- Closes the underside of a floor-mounted robot's hollow iron base, so that dust and swarf stay out of the cable room.
- Datum: centre of the base, at floor level.
- It sits in a round recess of 308 mm, 8 mm deep. The opening to be closed is about 276 mm across.
- The recess floor has six M5 threads, 10 mm deep, evenly spaced on a 293 mm circle.
- Nothing, screw heads included, may stand below floor level, as the base is bolted flat to a steel plate.
- Load: its own weight and a few resting cables. No motion.
- Indoors, with damp floors now and then.
- It comes off only when the robot is lifted.
- 600 a year.

With hardly any load, a flat disc is enough: 2 mm DC01 sheet, laser cut and then zinc plated against damp floors. It weighs about 1.2 kg (π/4 × 306² × 2 mm × 7.85 g/cm³).

The depth of the recess sets the thickness. The disc takes 2 of the 8 mm, an M5 cap head takes 5, and 1 mm is left above the floor. A 3 mm sheet would leave the heads level with the floor plate.

At 306 mm across, the disc drops into the 308 mm recess with 1 mm all round and overlaps the opening by 15 mm. Six 5.5 mm holes on 293 mm leave 3.75 mm of metal to the edge. That is narrow, but the screws only hold the disc up.

The part in CadQuery (millimetres):

```python
"""Base cover. z = 0 is its underside, which lies 6 mm above the floor."""

import math
import cadquery as cq

CLEAR = {3: 3.4, 4: 4.5, 5: 5.5, 6: 6.6, 8: 9, 10: 11, 12: 13.5, 16: 18}


def polar(r, angle, centre=(0, 0)):
    return centre[0] + r * math.cos(math.radians(angle)), centre[1] + r * math.sin(math.radians(angle))


def ring(pcd, count, start=0, centre=(0, 0)):
    return [polar(pcd / 2, start + 360 * k / count, centre) for k in range(count)]


BASE_COVER = 306
BASE_COVER_SCREWS = ring(293, 6)
COVER_T = 2

result = (
    cq.Workplane("XY")
    .circle(BASE_COVER / 2)
    .pushPoints(BASE_COVER_SCREWS)
    .circle(CLEAR[5] / 2)
    .extrude(COVER_T)
)
```
